A rigid shell on the front of the right thigh carries a knee brace's thrust. This cushion goes between shell and leg, and comes out by hand for washing. Datum: the middle of the brace at knee height; x toward the other leg, y back, z up.

- Shell's inner face: 134 mm wide and 57 deep before y 0 at z 64; 143 and 63 at z 128.
- Shell's edges: top at z 136 to 138 in front, bottom at z 52 to 67. Hard rod sockets at both sides reach down to z 30.
- Ten hook coins, 22 mm across and 1.3 thick, sit on the shell at z 70 to 121. Each holds about 57 N in shear.
- Shell windows: 27 × 23.5 mm at x −41, z 95 and x 33, z 98. Air must pass.
- Load: 196 N along the leg.
- Keep the kneecap free: nothing below z 38 within 30 mm of the middle.
- Sweat, repeated washing.
- 10,000 a year.

The coins need loops to grip, so I start from foam sold laminated with loop velour and hot press it to the shell's curve. No fastener is then sewn on, and the liner peels off. Ten coins hold 570 N against the 196 N load.

The cushion is 6 mm thick. All round it the press flattens a seam 3.4 mm thick and 3 mm wide, which closes the foam's edge.

No hard edge may meet the leg. The liner therefore rises to about z 150, some 12 mm above the shell, and stands below its lower edge in front. At each side a lobe runs down to z 27 to 30, behind the rod sockets. It wraps 98° to either side of the front.

Two openings line up with the shell's windows. Their walls slope 9° and widen toward the shell, which keeps the foam's edge blunt where the opening meets the curve aslant.

The part in build123d (millimetres):

```python
"""Right thigh liner."""

import math
from bisect import bisect
from functools import cache
from itertools import accumulate
from build123d import *

ROLL = 2  # the thigh shell leans outward by this, with its windows and sockets, and lies so in its mould
THIGH = ((20, -56, 62, 50), (34, -63, 68, 54), (48, -69.5, 69, 57), (64, -73, 68, 60), (84, -78.5, 66.5, 62),
         (106, -81, 66, 64), (128, -83.5, 66.5, 66), (158, -90, 69, 69))
CALF = ((-176, -80, 38, 47), (-150, -76, 32, 48), (-124, -75.5, 33, 49), (-102, -75, 35, 53), (-86, -72.5, 36, 56),
        (-66, -71.5, 40, 57), (-36, -72.5, 47, 57))
CREST = 0.15  # how much an arch is more pointed than an ellipse; it gives the flanks their draft
WALL = 3.4
FLANK = 0.8  # the calf shell's wall grows by this toward its sides
DRAFT = 1.2
THIGH_WINDOWS = (-4, 96.5, ROLL, 74, 27, 23.5, 9)  # middle x and z, roll, spacing, width, height, corner
LINER = 6
LINER_GAP = 1.2  # room for the hook coins
SEAM = 3.4  # thickness of the flat seam round a cushion
SEAM_WIDTH = 3
LINER_WINDOW_DRAFT = 9  # keeps the foam's edge blunt where the window meets it aslant
PILLOW = 6  # width over which a cushion rises from its seam
THIGH_LINED = (*THIGH[:-1], (142, -89, 71, 67.5), (158, -92, 73, 69))  # the cuff as its liner follows it, flaring beyond the shell's edge
CALF_LINED = ((-176, -82, 44, 47), (-162, -78.5, 38, 47.5), *CALF[1:])
THIGH_LINER = ((-98, 52, 126), (-94, 38, 136), (-86, 31, 144), (-76, 29.5, 148), (-68, 35, 149), (-60, 47, 149), (-54, 45, 149),
               (-42, 40.5, 149), (-24, 42.5, 150), (-8, 46, 150.5), (4, 44, 150.5), (17, 43, 150.5), (33, 45.5, 150), (46, 50.5, 150), (54, 58, 150),
               (60, 46, 149.5), (68, 31, 148), (78, 26.5, 146), (88, 30, 141), (95, 39, 134), (98, 52, 124))
CALF_SPLAY = 24  # for the calf liner only: its inner end opens by this much over 30 degrees


def steps(start, end, parts):
    return [start + (end - start) * k / parts for k in range(parts + 1)]


def flow(rows, at):
    """A table's values between its rows, on a curve that never overshoots them."""
    k = min(max(bisect([row[0] for row in rows], at) - 1, 0), len(rows) - 2)
    span = rows[k + 1][0] - rows[k][0]
    t, values = (at - rows[k][0]) / span, []
    for i in range(1, len(rows[0])):
        rates = [(rows[j + 1][i] - rows[j][i]) / (rows[j + 1][0] - rows[j][0]) for j in (max(k - 1, 0), k, min(k + 1, len(rows) - 2))]
        p, q = (2 * a * b / (a + b) * span if a * b > 0 else 0 for a, b in zip(rates, rates[1:]))
        values.append((1 + 2 * t) * (1 - t) ** 2 * rows[k][i] + t * (1 - t) ** 2 * p + t * t * (3 - 2 * t) * rows[k + 1][i] + t * t * (t - 1) * q)
    return values


def skin(cuff, angle, z, inset=0):
    """The point of a cuff at an angle from the front and a height, inset from the shell's outer face."""
    outer, inner, depth = flow(cuff, z)
    calf = cuff in (CALF, CALF_LINED)
    if calf and inset:
        inset += FLANK * math.sin(math.radians(angle)) ** 2

    def arch(a):
        splay = CALF_SPLAY * (max(a - 90, 0) / 30) ** 2 if calf else 0
        s, c = math.sin(math.radians(a)), math.cos(math.radians(a))
        return Vector((outer + inner) / 2 + (inner - outer) / 2 * s * (1 - CREST * c) + splay, -depth * c, z)

    return arch(angle) + Vector(0, 0, 1).cross(arch(angle + 0.5) - arch(angle - 0.5)).normalized() * inset


def window_places(windows):
    x, z, roll, spacing, *_ = windows
    return [Pos(x, z) * Rot(0, 0, roll) * Pos(way * spacing / 2, 0) for way in (-1, 1)]


def window_cutter(windows, draft=DRAFT, true_at=50):
    """Both windows, drafted toward the front, and of their listed size this far before y 0."""
    width, height, corner = windows[4:]
    with BuildPart() as part:
        with BuildSketch(Plane.XZ.offset(70)):
            with Locations(*window_places(windows)):
                grow = (70 - true_at) * math.tan(math.radians(draft))
                RectangleRounded(width + 2 * grow, height + 2 * grow, corner + grow)
        extrude(amount=-55, taper=draft)
    return part.part


def cushion(surface, outline, radius, sections):
    """Pressed foam with a flat seam all round. surface(angle, z, offset) lies about its middle; radius turns angles into lengths."""
    per_degree = math.radians(radius)
    fine = [(a * per_degree, *flow(outline, a)) for a in steps(outline[0][0], outline[-1][0], 800)]
    border = [(u, z) for u, low, high in fine for z in (low, high)]
    run = list(accumulate((math.hypot(b[0] - a[0], (b[1] - a[1]) / 2, (b[2] - a[2]) / 2) for a, b in zip(fine, fine[1:])), initial=0))
    rings = []
    for s in steps(0, run[-1], sections):
        u, low, high = fine[min(bisect(run, s), len(fine)) - 1]
        inward = [d * min(1, (high - low) / 50) for d in (0.6, 2, 4.2, 7.5, 13)]
        heights = [*(low + d for d in inward), *steps(low + inward[-1], high - inward[-1], 4)[1:-1], *(high - d for d in reversed(inward))]
        halves = []
        for z in heights:
            away = min(*(math.dist((u, z), p) for p in border), u - fine[0][0], fine[-1][0] - u)
            rise = min(max((away - SEAM_WIDTH) / PILLOW, 0), 1)
            halves.append((SEAM + (LINER - SEAM) * math.sin(rise * math.pi / 2)) / 2)
        halves[0] = halves[-1] = 0.38 * SEAM
        angle = u / per_degree
        foot, head = surface(angle, low, 0), surface(angle, high, 0)
        normal = surface(angle, (low + high) / 2, 1) - surface(angle, (low + high) / 2, 0)
        across = normal.cross(head - foot).normalized()
        sides = []
        for way in (1, -1):
            points = [foot, *(surface(angle, z, way * h) for z, h in zip(heights, halves)), head]
            flat = [p - across * across.dot(p - foot) for p in points]
            lean = (head - foot).normalized() * 0.15
            sides.append(Edge.make_spline(flat, [lean + normal * way * 1.3, lean - normal * way * 1.3], parameters=list(range(len(flat))), scale=False))
        rings.append(Wire(sides))
    return Solid.make_loft(rings)


LINER_MIDDLE = WALL + LINER_GAP + LINER / 2


def liner(cuff, outline, windows, radius):
    with BuildPart() as part:
        add(cushion(lambda angle, z, offset: skin(cuff, angle, z, LINER_MIDDLE + offset), outline, radius, 72))
        add(window_cutter(windows, LINER_WINDOW_DRAFT, 25), mode=Mode.SUBTRACT)
    return part.part


@cache
def make_right_thigh_liner():
    return liner(THIGH_LINED, THIGH_LINER, THIGH_WINDOWS, 58)


result = make_right_thigh_liner()
```
